A technician reaches the tank, heater and wiring of a coffee machine from behind. This cover closes that opening. Heights are from the column's top, y from its centreline, x from its front.

- Column: 204 wide, rear face at x = 194, flanges from y = ±86 to ±102
- Spring clip nuts for 3.5 mm screws on the flanges at y = ±93, z = -45 and -430; their leaves stand 0.5 proud
- Above: the hood's rear tongue ends at z = -22
- Below: the base's rear wall, outer face x = 193.8, tops out at z = -447
- The cord gland sticks out through that wall; its highest point is z = -457
- Splashes must not run in; no load but handling
- Comes off with a screwdriver
- 3,000 a year

Everything here is edges. At the bottom the panel has to lap over the base's wall but stay off the cord gland. Ending at z = -456 gives 9 mm of lap and 1 mm to the gland. At the top it stops 0.5 mm under the hood's tongue, so the two read as one surface. That makes the sheet 433.5 mm tall.

That 0.5 mm slot has no flange behind it in the middle, so a bare sheet would let water running down the hood in to the wiring. A polyester strip 0.3 mm thick, 194 wide and 15 tall backs the slot, glued without a break along the inner face so that it stands 4 mm above the top edge. It laps 3.5 mm behind the tongue, fits the 0.5 mm that the clips leave over the flanges, and stays clear of the clips themselves. The panel goes on top edge first, with the strip tucked up behind the tongue and the bottom held out past the gland: the 1 mm there is too little to slide it up flat.

A width of 198 covers each flange by 13 mm and stays 3 mm inside the column's sides, so no edge sticks out to catch a hand or cloth.

It carries nothing, so a flat blank of 0.91 mm 304 stainless will do, laser-cut with 2 mm corners and no folds. Four 4.2 mm holes give the 3.5 mm screws 0.35 mm of play a side to find their clips.

CAD program (CadQuery, mm):

```python
"""Rear panel. y and z are the column's; x = 0 is the panel's inner face, 194.5 behind the column's front."""

import cadquery as cq

T = 0.91
ST35_CLEAR = 4.2
FIX_Y = 93
REAR_W = 198
TONGUE_H = 22
REAR_Z = -456
REAR_SCREWS = [(y, z) for z in (-45, -430) for y in (FIX_Y, -FIX_Y)]
STRIP_T, STRIP_W, STRIP_H = 0.3, 194, 15  # polyester, glued to the inner face behind the slot
STRIP_RISE = 4  # above the panel's top edge

result = (
    cq.Workplane("XY", origin=(0, 0, REAR_Z))
    .box(T, REAR_W, -TONGUE_H - 0.5 - REAR_Z, centered=(False, True, False))
    .edges("|X")
    .fillet(2)
    .cut(
        cq.Workplane("YZ")
        .pushPoints(REAR_SCREWS)
        .circle(ST35_CLEAR / 2)
        .extrude(T)
    )
    .union(
        cq.Workplane("XY", origin=(-STRIP_T, 0, -TONGUE_H - 0.5 + STRIP_RISE - STRIP_H))
        .box(STRIP_T, STRIP_W, STRIP_H, centered=(False, True, False))
    )
)
```
